- Two of these, alike and face to face, keep the balls of a bearing evenly spaced. The joint is the bearing's mid-plane, the datum here.
- Balls: nine of 9.525 mm, 40° apart on a 46.5 mm pitch circle, centred on the joint. They must turn freely and carry the cage.
- Rings: shoulders of 40.2 mm diameter inside and 52.2 mm outside. The cage must touch neither.
- Room along the axis: 8 mm from the joint.
- Rivets: nine on the pitch circle, midway between balls. Shank 1.5 mm when set, heads 2.4 mm; in one half a 1.58 mm neck is a press fit.
- Motion: up to 4,000 r/min either way; no outside load.
- Hot gear oil, up to 100 °C.
- Quantity: 1,000,000 a year.

With no outside load, the cage carries little but its own spin: 7,850 kg/m³ × (10.6 m/s)² is 0.9 MPa in a plain ring, or a pull of 3 N in this strip's 4.2 × 0.8 mm. The waves rise 4.9 mm off the flats, so the pull also bends them: at most 3 N × 4.9 mm / 0.45 mm³, about 33 MPa, while DC01 yields at 140 MPa or more. Soft DC01 strip, 0.8 mm thick, is enough for that and stands up to hot oil. At a million a year it is blanked, pressed into waves, trimmed, pierced and tumbled.

Each pocket is part of a sphere of 4.91 mm radius, 0.15 mm over the ball, so the balls centre the cage. The band is 4.2 mm wide and leaves 1.05 mm to the inner shoulder and 0.75 mm to the outer.

Pocket and flat meet in a 1.2 mm inside bend, which the strip can follow. The flat still reaches 1.46 mm from each hole's centre, enough for a rivet head of 1.2 mm radius. The 1.5 mm holes are nearly twice the strip's thickness, which suits a punch, and are pierced after forming so that they stay in line.

The part in CadQuery (millimetres):

```python
"""Cage half."""

import cadquery as cq

WIDTH = 16
FACE = WIDTH / 2
BALLS = 9
BALL_D = 9.525  # 3/8 inch, ISO 3290 grade G10, bought lapped and sorted into gauges
PITCH_D = 46.5
PITCH_R = PITCH_D / 2
SPACING = 360 / BALLS
STRIP = 0.8
BAND = 4.2
POCKET_R = BALL_D / 2 + 0.15
BEND_R = 1.2  # between pocket and flat
RIVET_HOLE_D = 1.5


def cage_form(pocket_r, rise):
    """A plate with a pocket at each ball, whose top is the cage's ball side (rise 0) or its outside (rise STRIP)."""
    pockets = cq.Workplane("XY").polarArray(PITCH_R, 0, 360, BALLS).sphere(pocket_r)
    return (
        cq.Workplane("XY")
        .workplane(offset=rise)
        .circle(PITCH_R + BALL_D)
        .extrude(-FACE)
        .union(pockets)
        .faces("+Z")
        .edges()
        .filter(lambda e: e.radius() < BALL_D)
        .fillet(BEND_R + STRIP - rise)
    )


ball_side, outside = (cage_form(POCKET_R + rise, rise) for rise in (0, STRIP))
cage = (
    cq.Workplane("XY")
    .circle(PITCH_R + BAND / 2)
    .circle(PITCH_R - BAND / 2)
    .polarArray(PITCH_R, SPACING / 2, 360, BALLS)
    .circle(RIVET_HOLE_D / 2)
    .extrude(FACE)
    .intersect(outside)
    .cut(ball_side)
)

result = cage
```
